This is the slider's core: it joins guide blocks, ball nut and carriage. z is from the table, x from the middle, y from its motor end.

- Four guide blocks, 34 wide, tops at z 40, centres x ±35, y 28 and 85; M4 threads 6 deep on a 26 square. The left rail lies against a ledge; the right one is tightened only once its blocks are on the saddle, and follows them.
- Ball nut on z 43: body 28 × 37, flange 48 with 40 flats, seated at y 114; four M5 screws on a 38 circle at 45°. The screw is 15 thick. A grease elbow stands out of the flange on the right, to x 37, between z 39 and 49.5.
- Carriage: rests at z 64 in a 67.1 wide recess; M5 screws at x ±27.5, y 10, 60, 110.
- Stops: 11 wide, hit at x ±25.5, z 65.5, y 120; and 9.5 wide, hit at x ±17.5, z 54, y 0. Once the latter are squeezed by 4.5, the stem's end meets a fixed anvil, x ±16, z 20 to 32.

Fixed walls leave x ±37 free above z 51.5, and x ±56.5 below z 46. Loads: 1,471 N down, or 785 N lengthwise with 74 N m of pitch; 3,330 N at the stops. 1,200 a year.

Nut and guides must agree, or the screw is bent on every stroke. So I mill the saddle from one block of 6061-T6, finish all four guide seats in one pass, and bore the nut's seat from them. The bore is 28 mm and 39 mm deep, then 22 mm through for the screw.

The section follows the room. A 36 mm stem fits between the guide blocks. A 67 mm neck rises through the opening with 3.5 mm free on each side. Shelves 5 mm thick reach out to x ±55, 1 mm under the walls, to take the outer guide screws; their heads sink 2.3 mm. The inner screws go down through the neck in counterbores 9 mm deep.

At the far end two posts stand 6 mm out beside the nut's flange, up to y 120. They meet the lower part of the stops, below the carriage.

CAD program (build123d, mm):

```python
"""Saddle. The solid's y starts at its motor end; the _Y values count from the module's motor face, 173 before that."""

from math import cos, radians, sin, tan
from build123d import *

AXIS_Z = 43
EDGE = 0.4  # broken edges
LEAD_IN = 0.5  # mouths of bores and ends of shafts
PITCH = {3: 0.5, 4: 0.7, 5: 0.8, 6: 1.0}
CLEAR = {3: 3.4, 4: 4.5, 5: 5.5}
LOW_HEAD = {5: (9, 1.5, 3)}
DRILL_POINT = 140
SEAT_Z = 16
RAIL_X = 35
GUIDE_W = 34
GUIDE_H = 24
GUIDE_HOLES = 26
GUIDE_TOP_Z = SEAT_Z + GUIDE_H
CARRIAGE_Y, CARRIAGE_L = 159, 134
DECK_UNDER_Z = 64
DECK_SCREW_X = 27.5
DECK_SCREWS_Y = [183, 233, 283]
SADDLE_Y = 173
SADDLE_L = CARRIAGE_Y + CARRIAGE_L - SADDLE_Y
POST_FOOT, POST_TOP_X = (24, 51), 16.5  # two posts beside the nut's flange end flush with the deck, and meet the bumpers with it
NECK_X = 33.5
SHELF_X = 55
SHELF_Z = 45
STEM_Z = 23
STEM_X = RAIL_X - GUIDE_W / 2  # the blocks lie against the stem
SADDLE_BORE = 22
DECK_THREAD, FLANGE_THREAD = 11, 12
GUIDES_Y = [201, 258]
NECK_CBORE, SHELF_CBORE = (7.5, 9), (8, 2.3)
NUT_D = 28
NUT_L = 47
FLANGE_T = 10
FLANGE_PCD = 38
NUT_SEAT_DEPTH = NUT_L - FLANGE_T + 2  # bored H7 from the seats of the guide blocks, it centres the nut
END_BUMPER = (15, 11, 10)
SQUEEZE = 4.5  # then the saddle meets the anvil, or the flat heads of the four flange screws meet the end plate
FLANGE_Y = SADDLE_Y + SADDLE_L + END_BUMPER[2] - SQUEEZE - LOW_HEAD[5][1] - FLANGE_T
POST_L = SADDLE_Y + SADDLE_L - FLANGE_Y


def both(x, *rest):
    """A place on the left and its twin on the right."""
    return [(-x, *rest), (x, *rest)]


def square(side, z=0):
    return [place for up in (-1, 1) for place in both(side / 2, z + up * side / 2)]


def polar(r, angle):
    return r * cos(radians(angle)), r * sin(radians(angle))


FLANGE_SCREWS = square(2 * polar(FLANGE_PCD / 2, 45)[0], AXIS_Z)
DECK_SCREWS = [place for y in DECK_SCREWS_Y for place in both(DECK_SCREW_X, y)]
GUIDE_ROWS = [y + way * GUIDE_HOLES / 2 for y in GUIDES_Y for way in (-1, 1)]
NECK_SCREWS = [place for y in GUIDE_ROWS for place in both(RAIL_X - GUIDE_HOLES / 2, y)]
SHELF_SCREWS = [place for y in GUIDE_ROWS for place in both(RAIL_X + GUIDE_HOLES / 2, y)]


def front(y=0):
    """A face that looks toward the motor; its coordinates are x and z."""
    return Plane.XZ.offset(-y)


def back(y):
    """A face that looks away from the motor; its coordinates are -x and z."""
    return Plane((0, y, 0), x_dir=(-1, 0, 0), z_dir=(0, 1, 0))


def top(z, start_y=0):
    """A face that looks up, on a piece that starts at start_y along the travel."""
    return Plane((0, -start_y, z))


def outline(corners):
    with BuildSketch() as sketch:
        Polygon(*[corner[:2] for corner in corners], align=None)
        for x, y, radius in (corner for corner in corners if len(corner) == 3):
            fillet(sketch.vertices().sort_by_distance((x, y, 0))[0], radius)
    return sketch.sketch


def symmetric(half):
    right = [corner for corner in half if corner[0]]
    return outline(right + [(-x, *rest) for x, *rest in reversed(right)])


def turned(corners):
    """A solid of revolution about z, from (radius, z) corners."""
    with BuildPart() as part:
        with BuildSketch(Plane.XZ):
            add(outline(corners))
        revolve(axis=Axis.Z)
    return part.part


def bored(*steps, lead=LEAD_IN, point=False):
    """The room of a hole below z = 0: (diameter, depth) steps under a chamfered mouth."""
    corners, z = [(0, 0)] + [(steps[0][0] / 2 + lead, 0)] * (lead > 0), lead
    for d, depth in steps:
        corners += [(d / 2, -z), (d / 2, -depth)]
        z = depth
    return turned(corners + [(0, -z - point * steps[-1][0] / 2 / tan(radians(DRILL_POINT / 2)))])


def tapped(d, depth):
    """A blind tapped hole, drilled three pitches past its thread."""
    return bored((d, depth), (d - PITCH[d], depth + 3 * PITCH[d]), lead=EDGE, point=True)


def post_outline():
    """The right post on the far end of the saddle."""
    return outline([POST_FOOT, (NECK_X, POST_FOOT[1]), (NECK_X, DECK_UNDER_Z), (POST_TOP_X, DECK_UNDER_Z)])


with BuildPart() as part:
    with BuildSketch(front()):
        add(symmetric([(STEM_X, STEM_Z), (STEM_X, GUIDE_TOP_Z), (SHELF_X, GUIDE_TOP_Z), (SHELF_X, SHELF_Z), (NECK_X, SHELF_Z), (NECK_X, DECK_UNDER_Z)]))
    extrude(amount=POST_L - SADDLE_L)
    with BuildSketch(front(SADDLE_L)):
        add(post_outline())
        mirror(about=Plane.YZ)
    extrude(amount=POST_L)
    along = part.edges().filter_by(Axis.Y).group_by(Axis.Z)
    chamfer(along[0] + along[-1].group_by(SortBy.LENGTH)[-1], EDGE)
    with Locations(back(SADDLE_L - POST_L)):
        with Locations((0, AXIS_Z)):
            add(bored((NUT_D, NUT_SEAT_DEPTH), (SADDLE_BORE, SADDLE_L)), mode=Mode.SUBTRACT)
        with Locations(FLANGE_SCREWS):
            add(tapped(5, FLANGE_THREAD), mode=Mode.SUBTRACT)
    with Locations(front()), Locations((0, AXIS_Z)):
        add(bored((SADDLE_BORE, SADDLE_L / 2)), mode=Mode.SUBTRACT)
    with Locations(top(DECK_UNDER_Z, SADDLE_Y)):
        with Locations(DECK_SCREWS):
            add(tapped(5, DECK_THREAD), mode=Mode.SUBTRACT)
        with Locations(NECK_SCREWS):
            add(bored(NECK_CBORE, (CLEAR[4], DECK_UNDER_Z - GUIDE_TOP_Z), lead=0), mode=Mode.SUBTRACT)
    with Locations(top(SHELF_Z, SADDLE_Y)), Locations(SHELF_SCREWS):
        add(bored(SHELF_CBORE, (CLEAR[4], SHELF_Z - GUIDE_TOP_Z), lead=0), mode=Mode.SUBTRACT)

result = part.part
```
